When a prosthetic finger bends at its middle joint, this piece makes the tip bend too. With the finger straight and the middle joint's axis as datum, X toward the tip and Z to the back, one end turns on a 1.5 mm dowel at (6.05, -0.55) in the first segment. The other turns on a 1.5 mm dowel at (32.7, -6.5) under the tip. Both ends, and the segment between, have slots 2.7 mm wide for it. The tip turns about (28, 0) and may be loaded with 667 N, 14.2 mm beyond that axis, in the direction that opens the finger. It gets wet and sweaty. 400 a year.

The pins lie 27.3 mm apart, and the line between them passes 5.3 mm from the tip's axis. The pull is therefore 667 x 14.2 / 5.3 = 1.8 kN, and a flat bar does the job.

It is laser-cut from stainless 420 sheet 2.5 mm thick, which leaves 0.1 mm each side in the slots. The holes are reamed to 1.55 mm while the steel is soft; then the link is hardened to 50 HRC, tumbled and passivated.

The eyes are the weakest place. At 1.35 mm radius they keep 2 x 0.575 x 2.5 = 2.9 mm² beside the hole, so 1,780 N gives 620 MPa, well within the hardened steel. The bar between them widens from 1.3 to 1.8 mm; at its narrow end it carries about 550 MPa.

The part in FreeCAD (millimetres):

```python
"""Tip link, drawn flat: the origin is the centre of the eye in the first segment, X runs to the eye under the tip, and Z goes through the sheet."""

import math
import FreeCAD as App
import Part
from FreeCAD import Vector

PIN_D = 1.5
PIN_PLAY = 0.05
LINK_T = 2.5
LINK_EYES = {PIN_D: 1.35, 2.5: 2.3, 3.0: 2.55}  # the radius of an eye round each size of pin
DIP = {"eye": (4.7, -6.5), "pin": (PIN_D, 8)}
MEDIAL_LENGTH = 28
SECOND_EYE, SECOND_PIN = (6.05, -0.55), (PIN_D, 10)  # this link's pin in the first segment: its place from the middle joint, its diameter and length


def sin(degrees):
    return math.sin(math.radians(degrees))


def cos(degrees):
    return math.cos(math.radians(degrees))


def polar(radius, angle):
    return Vector(radius * cos(angle), radius * sin(angle), 0)


def plus(a, b):
    return a[0] + b[0], a[1] + b[1]


start = SECOND_EYE
start_pin = SECOND_PIN
length = MEDIAL_LENGTH
hinge = DIP
halves = (0.65, 0.9)

span = math.dist(start, plus((length, 0), hinge["eye"]))
a, b = Vector(0, 0, 0), Vector(span, 0, 0)
ra, rb = LINK_EYES[start_pin[0]], LINK_EYES[hinge["pin"][0]]

# The bar's sides are tangent to circles of the half widths and end on the eyes
lean = math.degrees(math.acos((halves[0] - halves[1]) / span))
angle_a = lean - math.degrees(math.acos(halves[0] / ra))
angle_b = lean + math.degrees(math.acos(halves[1] / rb))
a_top, a_bottom = a + polar(ra, angle_a), a + polar(ra, -angle_a)
b_top, b_bottom = b + polar(rb, angle_b), b + polar(rb, -angle_b)

outline = Part.Wire([
    Part.Arc(a_top, a + Vector(-ra, 0, 0), a_bottom).toShape(),
    Part.LineSegment(a_bottom, b_bottom).toShape(),
    Part.Arc(b_bottom, b + Vector(rb, 0, 0), b_top).toShape(),
    Part.LineSegment(b_top, a_top).toShape(),
])
bar = Part.Face(outline).extrude(Vector(0, 0, LINK_T))

for centre, (diameter, _) in ((a, start_pin), (b, hinge["pin"])):
    bar = bar.cut(Part.makeCylinder((diameter + PIN_PLAY) / 2, LINK_T + 2, centre - Vector(0, 0, 1)))

result = bar
Part.show(result)
```
